The operator steers a plate compactor by this handle, swings it over the engine to work from either end, and bears down on it with up to 250 N; 400 are made a year and live outdoors. It turns about a cross axis 157 mm above the ground, on 16 mm pins at 238 mm to each side of the middle, in gaps only 22 mm wide, and comes to rest 44.5° from upright on ribs that touch each leg's edge 19 mm off its centreline, between 54 and 67 mm from the axis. The grip must then be 850 to 1,100 mm up, and on the way over the legs pass an engine guard that is 187 mm to each side of the middle up to 526 mm from the axis, and narrower above.

One U of 25 by 2 mm S355 tube does the whole job, bent at 60 mm radius and chromed. A length of 1,130 mm puts the grip at 157 + 1,130 × cos 44.5° = 963 mm.

Round tube won't go into a 22 mm gap, so both ends are pressed flat, 4 mm thick. Pressing makes them 38 mm wide, just what the ribs need, and stiff in the direction of the push. The flats reach 69 mm past the axis, beyond the ribs' end. Each has a 16 mm hole for its pin.

The legs close in from 238 mm at the pins to 178 at the grip, and still pass the guard by about 11 mm. Under 250 N each leg takes 90 N m where the round tube begins; over 770 mm³ that is 117 MPa. Small holes above the flats let the plating bath in and out.

The model, in FreeCAD:

```python
"""Handle, drawn upright; the origin is on its pivot axis, 157 mm above the ground, midway between the legs."""

from math import pi, tan
import FreeCAD as App
import Part
from FreeCAD import Vector

TUBE_D, TUBE_WALL, TUBE_R = 25, 2, 60
FLAT_W, FLAT_T, FLAT_BLEND, FLAT_END = pi * (TUBE_D - TUBE_WALL) / 2 + TUBE_WALL, 2 * TUBE_WALL, 1.2 * TUBE_D, 21
VENT_D = 4
DRAIN_ABOVE = 10
HANDLE_L = 1130
HANDLE_TOP_Y = 178
HANDLE_FOOT_Y = 238
HANDLE_FLAT = 90
PIVOT_D = 16


def slot(length, width, z):
    """A round-ended outline at height z, long along y."""
    r = width / 2
    h = (length - width) / 2
    a, b = Vector(r, -h, z), Vector(r, h, z)
    c, d = Vector(-r, h, z), Vector(-r, -h, z)
    return Part.Wire([
        Part.LineSegment(a, b).toShape(),
        Part.Arc(b, Vector(0, h + r, z), c).toShape(),
        Part.LineSegment(c, d).toShape(),
        Part.Arc(d, Vector(0, -h - r, z), a).toShape(),
    ])


def flat_end(leg, length):
    """A tube's end pressed shut, along the leg's z from its tip; the flat is thin along x."""
    def blend(inset):
        return Part.makeLoft([
            slot(FLAT_W - inset, FLAT_T - inset, length),
            slot(TUBE_D - inset + 0.02, TUBE_D - inset, length + FLAT_BLEND),
        ], True, True)

    end = Part.Face(slot(FLAT_W, FLAT_T, 0)).extrude(Vector(0, 0, length))
    end = end.fuse(blend(0)).cut(blend(2 * TUBE_WALL - 0.02))
    end.Placement = leg
    return end


def tube(leg, start, corner):
    """The round tube, from one leg's blend over both bends to the other's."""
    z_dir = leg.Rotation.multVec(Vector(0, 0, 1))
    bend = TUBE_R * tan(z_dir.getAngle(Vector(0, -1, 0)) / 2)
    first = leg.multVec(Vector(0, 0, start))
    low = corner - z_dir * bend
    top = Vector(0, corner.y - bend, corner.z)
    centre = top - Vector(0, 0, TUBE_R)
    mid = centre + (corner - centre).normalize() * TUBE_R

    def opposite(p):
        return Vector(p.x, -p.y, p.z)

    path = Part.Wire([
        Part.LineSegment(first, low).toShape(),
        Part.Arc(low, mid, top).toShape(),
        Part.LineSegment(top, opposite(top)).toShape(),
        Part.Arc(opposite(top), opposite(mid), opposite(low)).toShape(),
        Part.LineSegment(opposite(low), opposite(first)).toShape(),
    ])

    def sweep(radius):
        profile = Part.Wire([Part.Circle(first, z_dir, radius).toShape()])
        return path.makePipeShell([profile], True, False)

    return sweep(TUBE_D / 2).cut(sweep(TUBE_D / 2 - TUBE_WALL))


# The leg on the +y side, from its tip up; its x points into the U
eye, corner = Vector(0, HANDLE_FOOT_Y, 0), Vector(0, HANDLE_TOP_Y, HANDLE_L)
along = (corner - eye).normalize()
tip = eye - along * FLAT_END
inward = Vector(1, 0, 0).cross(along)
leg = App.Placement(tip, App.Rotation(inward, Vector(1, 0, 0), along, "ZXY"))

end = flat_end(leg, HANDLE_FLAT)
pivot_l = HANDLE_FOOT_Y + TUBE_D
pivot = Part.makeCylinder(PIVOT_D / 2, 2 * pivot_l, Vector(0, -pivot_l, 0), Vector(0, 1, 0))
vent = Part.makeCylinder(
    VENT_D / 2,
    TUBE_D,
    leg.multVec(Vector(0, 0, HANDLE_FLAT + FLAT_BLEND + DRAIN_ABOVE)),
    inward,
)

origin, up = Vector(0, 0, 0), Vector(0, 0, 1)
result = (
    tube(leg, HANDLE_FLAT + FLAT_BLEND, corner)
    .fuse(end)
    .fuse(end.rotated(origin, up, 180))
    .cut(pivot)
    .cut(vent)
    .cut(vent.rotated(origin, up, 180))
)
Part.show(result)
```
